- Product: a six-axis arm for rental. This part closes the side of the upper arm over the elbow's belt drive; on the opposite side an identical rim closes over cables.
- Datum: the flat rim, with the elbow hinge at x = 0 and the shoulder in the direction of -x.
- Rim outline: radius 56 round the hinge; at the other end, corners of radius 49 centred at x = -173, 7 to either side.
- Under it: a pulley on the hinge and one at x = -182.5, up to 55 across, with the belt between them. They stand up to 21.5 above the rim.
- M4 threads: at x = 1, 51.5 to either side, and at x = -137, 50.5 to either side.
- It is the widest part of a moving arm, and its elbow end meets obstacles first.
- Fitters remove it to reach the belt. 600 a year.

The elbow end is where this cover gets hit, so its shape starts there. The crown stops 17 mm short of the rim's end, and the wall between slopes, so that a glancing knock slides off. The crown still covers the hinge pulley with room to spare.

Height follows from the drive: 21.5 of pulley, 3 of air and a 2.5 wall make 27.

At 600 a year ABS mouldings pay for a tool, provided it is only one. The outline is the same above and below the arm's centre line, so the part can be turned over to the opposite side.

Four pillars stand on the rim and carry the screw heads 4 above it, in notches. The clamp load thus bypasses the thin crown. M4 x 12 screws leave 8 mm in the thread, twice their diameter.

The pillars are this low because the wall leans in as it rises. On pillars of 15 the heads would stand proud of it sideways, by nearly 2 mm at the elbow and 0.5 at the other pair, and could catch. Pillars of 6 would leave them 0.1 inside at the elbow, less than the 0.25 that the cover can shift on its screws. On pillars of 4 the heads end 8 above the rim, where the wall lies 55.3 from the centre line and they reach 55.0 at the elbow, so they stay inside. The notches open sideways over their full width, which leaves no thin edges of wall in front of the heads.

The lower wall leans by 1.5 mm over 17 for release, and inside, the knee and the crown's edges are rounded by 1.5 against cracks. The corners round the pillars and under the notches are still sharp, and need a radius of at least 0.5 before the tool is cut.

CAD program (build123d, mm):

```python
"""Upper cover. The rim lies on z = 0 with the crown above it; the elbow hinge, the brief's x = 0, is at x = 300 here."""

import math
from collections import namedtuple
from build123d import *

CLEAR = {2: 2.4, 2.5: 2.9, 3: 3.4, 4: 4.5, 5: 5.5, 6: 6.6, 8: 9, 10: 11}  # ISO 273 medium
SOCKET_HEAD = {2: (3.8, 1.5), 2.5: (4.5, 2), 3: (5.5, 2.5), 4: (7, 3), 5: (8.5, 4), 6: (10, 5), 8: (13, 6)}  # ISO 4762: head, key


def spots(at, points):
    return [at * Pos(*point) for point in points]


def mirrored(points):
    return [*points, *[(x, -y) for x, y in points if y]]


def cone(at, d0, d1, z0, z1):
    return at * Solid.make_cone(d0 / 2, d1 / 2, z1 - z0, Plane.XY.offset(z0))


def outline(circles, inset=0):
    """Arcs and straights, anticlockwise round circles (x, y, r); r < 0 is a hollow turn."""
    turns = [(Vector(x, y), r - inset) for x, y, r in circles]
    normals = [math.atan2((b - a).Y, (b - a).X) - math.acos((ra - rb) / (b - a).length) for (a, ra), (b, rb) in zip(turns, turns[1:] + turns[:1])]
    edges = []
    for k, (centre, r) in enumerate(turns):
        start, end = normals[k - 1], normals[k]
        sweep = (end - start) % math.tau if r > 0 else -((start - end) % math.tau)
        arc = [centre + Vector(math.cos(t), math.sin(t)) * r for t in (start, start + sweep / 2, end)]
        following, radius = turns[(k + 1) % len(turns)]
        edges += [Edge.make_three_point_arc(*arc), Edge.make_line(arc[2], following + Vector(math.cos(end), math.sin(end)) * radius)]
    return Wire(edges)


def lofted(at, levels, ruled=True):
    """A loft along the z axis of at, through levels (z, circles, inset)."""
    return at * Solid.make_loft([Pos(0, 0, z) * outline(circles, inset) for z, circles, inset in levels], ruled=ruled)


def between(a, b, share):
    """The level of a loft that lies this share of the way from a to b."""
    return [between(p, q, share) for p, q in zip(a, b)] if isinstance(a, (list, tuple)) else a + (b - a) * share


def cut(*solids):
    add(list(solids), mode=Mode.SUBTRACT)


UPPER_L = 300
COVER_WALL = 2.5
Cover = namedtuple("Cover", "levels screws floor size")
COVER_FILLET = 1.5  # inside, at the walls' knee and where the crown meets the walls and the screws' notches


def under_crown(room):
    """A cover's hollow, with its upper edges rounded."""
    return room.fillet(COVER_FILLET, room.faces().sort_by(Axis.Z)[-1].edges())


def round_knee(rim, knee, crown):
    """A loft through three levels that is blended at the middle one."""
    low, high = (between(knee, end, COVER_FILLET / abs(end[0] - knee[0])) for end in (rim, crown))
    blend = lofted(Pos(), [low, between(between(low, high, 0.5), knee, 0.5), high], ruled=False)
    return lofted(Pos(), [rim, low]) + blend + lofted(Pos(), [high, crown])


def cover_outside(c):
    top, notch = c.levels[-1][0], SOCKET_HEAD[c.size][0] + 1.6
    notches = [[(x, y, notch / 2), (x, 2 * y, notch / 2)] for x, y in c.screws]  # they open sideways over their full width
    return lofted(Pos(), c.levels).cut(*[lofted(Pos(), [(c.floor, plan, 0), (top + 1, plan, -0.5)]) for plan in notches])


LOBE_R = 56
LOBE_PLAN = [(UPPER_L, 0, LOBE_R), (127, 7, 49), (127, -7, 49)]
LOBE_SCREWS = mirrored([(UPPER_L + 1, 51.5), (163, 50.5)])
UPPER_COVER = Cover([(0, LOBE_PLAN, 0), (17, LOBE_PLAN, 1.5), (27, [(UPPER_L - 8, 0, 54), *LOBE_PLAN[1:]], 7)], LOBE_SCREWS, 4, 4)  # so low, the M4 x 12 screws' heads lie inside the wall
c = UPPER_COVER

(_, rim, _), (knee, plan, by), (top, crown, inset) = c.levels
notch, pillar = SOCKET_HEAD[c.size][0] + 1.6, CLEAR[c.size] + 4
room = round_knee((-1, rim, COVER_WALL - 0.1), (knee - 1, plan, by + COVER_WALL), (top - COVER_WALL, crown, inset + 1.2))
with BuildPart() as cover:
    add(cover_outside(c))
    for at in spots(Pos(), c.screws):
        room -= [cone(at, pillar, pillar + 0.5, -2, c.floor), cone(at, notch + 4, notch + 5, c.floor - COVER_WALL, top)]
    cut(under_crown(room))
    cut(*[cone(at, CLEAR[c.size] + 0.3, CLEAR[c.size], 0, c.floor) for at in spots(Pos(), c.screws)])

result = cover.part
```
